- Catches the nut of an actuator's screw if the control lets it run past the end of its stroke.
- Datum: the floor of a round recess in the fixed bearing block, forward positive. The recess is 23.2 mm in diameter and 1 mm deep; its floor has a 17 mm hole.
- The screw turns in the middle: 14.5 mm in diameter up to +1, then 12 mm.
- At the end of its stroke the nut's flat face is at +14. It needs 5 mm of free travel beyond that.
- That face has a 16 mm recess around the screw. Four screw heads stand 4 mm out of it and leave a 25 mm circle free between them. They must not reach the block's face at +1.
- Impact: 250 mm/s, with 1,000 N still pushing.
- 400 a year.

From +14, less 5 mm of free travel, the buffer's front face belongs at +9. So it is 9 mm thick and stands 8 mm out of its recess.

The screw heads would touch the block once the nut has gone 4 mm further, so the buffer has to stop it within that. I choose hard TPU. The ring is 23 mm outside and 15.5 mm inside. It clears the turning 14.5 mm collar by 0.5 mm and the screw heads by 1 mm, and rests on the floor from 17 to 23 mm. The steady 1,000 N is then 1,000 / 188 mm² = 5.3 MPa. With the impact added I estimate about 3 mm of crush, still to be tested, as is how far the ring bulges towards the screw.

A plain ring needs no mould: it is sawn from tube and glued into the recess.

CAD program (CadQuery, mm):

```python
"""Rear buffer."""

import cadquery as cq

REAR_BUFFER = (23, 15.5, 9)  # a run at full speed and thrust crushes it about 3 mm, and the nut's screws have 4 mm to the block


def make_ring(outside, inside, length):
    return cq.Workplane("XY").circle(outside / 2).circle(inside / 2).extrude(length)


result = make_ring(*REAR_BUFFER)
```
